- Purpose: a surround that makes the display and three keys of a fuse monitor easy to find on a light blue-grey housing.
- It lies on a clear film that already seals the housing, so it has no insulating duty.
- Positions are from the centre of the display opening. The clear film runs from x -30 to 44 and y -24 to 25.
- Openings in the housing under the clear film: display 13.5 x 10 mm at (0, 0); keys 9.6 mm square at (18, 5.5), (18, -5.5) and (30, 0).
- Keys are pressed through the clear film, which must stay free to flex over them. The display must stay in view.
- Indoors, 35 °C air, touched by fingers.
- One per unit, 20,000 units a year.

I cut the surround from dark grey polyester film, 0.25 mm thick, and glue it on the clear film. The dark field contrasts with the light housing. A steel-rule die makes the whole outline in one stroke.

Outside it is 58 x 34 mm, so it stays at least 5 mm inside the clear film's edges. Inside, nothing may lie over an opening, because a second layer would stiffen the keys. All cut edges therefore keep at least 0.2 mm outside the openings.

The display and the two stacked keys share one window of 32 x 21 mm. Only 1.4 mm separates those two key openings, too little for a strip that can be peeled and laid without distorting; I want 3 mm or more. The third key stands 2.4 mm from its neighbours' openings and 1.2 mm from the film's right edge, so strips there would be too thin as well. Its slot, 10 mm high, joins the window and runs out through that edge. The narrowest strip left is 3.5 mm, below the window.

The part in CadQuery (millimetres):

```python
"""Panel film. The centre of the display opening lies at X -7, Y 144 here; the glued face is at Z 0."""

import cadquery as cq

FILM, FILM_T, FIELD_X, FIELD_Y = (-29, 29, 130, 164), 0.25, (-15.5, 16.5), (133.5, 154.5)
KEYS = ((11, 149.5), (11, 138.5), (23, 144))
KEY = 9


def span(x0, x1, y0, y1):
    """A rectangle between its edges, as thick as the film."""
    return (
        cq.Workplane("XY")
        .center((x0 + x1) / 2, (y0 + y1) / 2)
        .rect(abs(x1 - x0), abs(y1 - y0))
        .extrude(FILM_T)
    )


film = (
    span(*FILM)
    .cut(span(*FIELD_X, *FIELD_Y))
    .cut(span(0, FILM[1], KEYS[2][1] - KEY / 2 - 0.5, KEYS[2][1] + KEY / 2 + 0.5))
)

result = film
```
